Fixed rack for a slit valve's locking linkage. A gear sector rolls along it and leans on its front tooth while the valve is shut. Datum: the pitch point when shut, at the sector's mid-plane.

- Sector: module 1.5, 20°, 10 mm thick, rolling 55 mm back from the datum. Its crank ends in an eye of 6 mm radius. Shut, the eye's centre is 6.5 mm in front and 1.35 mm short of the pitch line.
- Housing: a flat wall 12 mm beyond the pitch line, and a shelf 6 mm below the mid-plane, reaching 6 mm out from the wall. M5 screws come through slots in the wall, 21 mm behind and 4 mm in front of the datum.
- Adjuster: an M10 screw pushes forward on the rear end, 75 mm behind the datum and 5.5 mm beyond the pitch line.

The tooth takes 1,500 N backward; the rack is also pressed to the wall with 546 N. It must slide 0.7 mm either way for setting. One million cycles, greased. 600 a year.

This rack has to take a heavy push on one tooth and still slide for setting. I make it a plain bar, 86 mm long and 12 mm wide, with its back on the wall and its underside on the shelf. The shelf keeps the teeth square to the sector while the adjuster moves the rack.

If the push lands on the tip of the front tooth, the root sees 1,500 N x 3.4 mm / 23 mm³ = 220 MPa. The steel is 42CrMo4. I cut the teeth first and then harden only them, so the M5 threads in the back stay tough.

The 220 MPa leaves out the notch at the root. With sharp corners there, hardening or a million pushes could start a crack, so every root corner has a radius of 0.45 mm. That holds the notch factor to about 1.6, and 220 MPa x 1.6 = 350 MPa is well within what tempered 42CrMo4 bears a million times. The radius begins 1.58 mm beyond the pitch line, and the sector's tips reach only 1.5 mm.

In front of the datum the bar is cut back to 5.5 mm beyond the pitch line. The crank's eye reaches 4.65 mm there, so it clears by 0.85 mm. The remaining tongue is 6.5 mm thick and takes the front screw.

The thrust runs lengthwise through the bar into the adjuster, so the two clamp screws need not hold it by friction. The rear thread is blind and leaves 1.2 mm of steel below the tooth gaps.

The model, in CadQuery:

```python
"""Rack. The origin is on the pitch line, in the gap that carries the sealing force."""

import math
import cadquery as cq

G18 = 9.73  # G1/8 pipe thread
PITCH = {3: 0.5, 4: 0.7, 5: 0.8, 6: 1, 10: 1.5, 16: 1.5, G18: 0.907}

HOUSING_W = 154
WALL = 9
ROOM_Y = HOUSING_W / 2 - WALL
MODULE = 1.5
TEETH = 34
PRESSURE_ANGLE = 20
ROOT_R = 0.45  # keeps cracks from starting at the roots, and clears the sector's tips
PITCH_R, TOOTH_PITCH = MODULE * TEETH / 2, MODULE * math.pi
YOKE_X = -140
AXLE_Y = 30.5
RACK_X0, RACK_X1, RACK_H, RACK_BACK, RACK_STEP, RACK_THREAD = -215, -129, 12, ROOM_Y - AXLE_Y - PITCH_R, 5.5, 7.3
RACK_SCREW_X = (-161, -136)


def tapped(d, depth):
    """Steps of a blind tapped hole: the thread, and its core hole two pitches deeper."""
    return (d, depth), (round(d - PITCH[d], 1), depth + 2 * PITCH[d])


RACK_ENDS = (RACK_X0 - YOKE_X, RACK_X1 - YOKE_X)
RACK_THREADS = [(x - YOKE_X, 0) for x in RACK_SCREW_X]
RACK_GAPS = [k * TOOTH_PITCH for k in range(round(RACK_ENDS[0] / TOOTH_PITCH), 1)]

slope = math.tan(math.radians(PRESSURE_ANGLE))
gap = [(s * (TOOTH_PITCH / 4 - slope * h * MODULE), h * MODULE) for s, h in ((-1, -1), (1, -1), (1, 1.25), (-1, 1.25))]

rack = (
    cq.Workplane("XY")
    .moveTo(RACK_ENDS[0], -MODULE)
    .lineTo(0, -MODULE)
    .lineTo(0, RACK_STEP)  # clears the crank
    .lineTo(RACK_ENDS[1], RACK_STEP)
    .lineTo(RACK_ENDS[1], RACK_BACK)
    .lineTo(RACK_ENDS[0], RACK_BACK)
    .close()
    .extrude(RACK_H / 2, both=True)
)

gaps = cq.Workplane("XY")
for x in RACK_GAPS:
    gaps = gaps.polyline([(x + dx, y) for dx, y in gap]).close()
gaps = gaps.extrude(RACK_H / 2, both=True).edges("|Z and >Y").fillet(ROOT_R)
rack = rack.cut(gaps)

for d, depth in tapped(5, RACK_THREAD):
    thread = cq.Workplane("XZ", origin=(0, RACK_BACK, 0)).pushPoints(RACK_THREADS).circle(d / 2).extrude(depth)
    rack = rack.cut(thread)

result = rack
```
